The front covers of a cabinet stand 40 mm proud of its frame, and a fixed trim piece has to fill the strip left of them. From the cabinet's left side and the floor, the strip runs to the covers' edge at 111 mm and from 155 mm up to the roof's top at 2300 mm. Behind it is a steel corner post, not yet painted, whose front face, 40 mm back, extends from 1.5 to 149.5 mm, but only to 61.5 mm below a height of 196 mm. Between heights of 545 and 2110 mm the covers give way to doors, whose edge is at 125 mm. The piece never comes off and carries no load beyond knocks from passing trolleys. It is in plain view, so it should match folded sheet covers with softly rounded edges. 200 a year.

As it never comes off, this piece needs no screws or holes: it is welded to the post. I fold a shallow pan from 1.5 mm DC01, whose smooth surface suits a visible painted face.

The pan is 110 mm wide, 2145 mm high and 40 mm deep. That brings its face level with the covers and leaves a 1 mm joint beside them. Flanges on all four edges close the sides and stiffen the long face against knocks. The inner flange's rim stands on the post. It is welded there with short 2 mm fillets, only beside the doors, between heights of 560 and 2095 mm: the gap there is 15 mm wide, and the weld lies 40 mm deep in it. In the 1 mm joint a weld would foul the covers.

The inside bend radius is 3 mm, twice the sheet's thickness, for the soft edge. The blank has corner reliefs so that the four folds do not tear. It is laser-cut, folded, welded and then powder coated.

The part in FreeCAD (millimetres):

```python
"""Left stile.

The origin is the middle of its front face, 55 mm from the cabinet's left side
and 1227.5 mm above the floor; x points right, y up and z out to the front.
"""

import math

import FreeCAD as App
import Part
from FreeCAD import Vector

HEIGHT = 2300
SKIN = 1.5
PROUD = 40
PROUD_R = 3
SKIRT = 155
COLUMN_X = 361
FILLER_W = 500


def high(span):
    return span[1] - span[0]


def flange(t, reach, span, turn, depth, r):
    """Folds the edge that faces `turn`, between two reliefs."""
    outer = r + t
    x = reach / 2
    width = span - 2 * outer - t
    y = -width / 2
    centre = Vector(x - outer, y, -outer)
    diagonal = Vector(math.sqrt(0.5), 0, math.sqrt(0.5))

    web = Part.makePolygon([
        Vector(x - outer, y, -t),
        Vector(x - outer - t, y, -t),
        Vector(x - outer - t, y, 0),
        Vector(x - outer, y, 0),
    ])
    outside = Part.Arc(
        Vector(x - outer, y, 0), centre + diagonal * outer, Vector(x, y, -outer)
    ).toShape()
    leg = Part.makePolygon([
        Vector(x, y, -outer),
        Vector(x, y, -depth),
        Vector(x - t, y, -depth),
        Vector(x - t, y, -outer),
    ])
    inside = Part.Arc(
        Vector(x - t, y, -outer), centre + diagonal * r, Vector(x - outer, y, -t)
    ).toShape()
    profile = Part.Wire(web.Edges + [outside] + leg.Edges + [inside])
    fold = Part.Face(profile).extrude(Vector(0, width, 0))

    wall_width = span - 2 * t - 0.4
    wall = Part.makeBox(
        t, wall_width, depth - outer, Vector(x - t, -wall_width / 2, -depth)
    )
    return fold.fuse(wall).rotated(Vector(0, 0, 0), Vector(0, 0, 1), turn)


def pan(t, length, width, depth, r):
    """Four flanges that meet at the corners, beyond a relief."""
    outer = r + t
    dx = length - 2 * outer - t
    dy = width - 2 * outer - t
    body = Part.makeBox(dx, dy, t, Vector(-dx / 2, -dy / 2, -t))
    for turn, reach, span in ((0, length, width), (90, width, length), (180, length, width), (270, width, length)):
        body = body.fuse(flange(t, reach, span, turn, depth, r))
    return body.removeSplitter()


STILE = (0, COLUMN_X - FILLER_W / 2 - 1)

result = pan(SKIN, high(STILE), high((SKIRT, HEIGHT)), PROUD, PROUD_R)
Part.show(result)
```
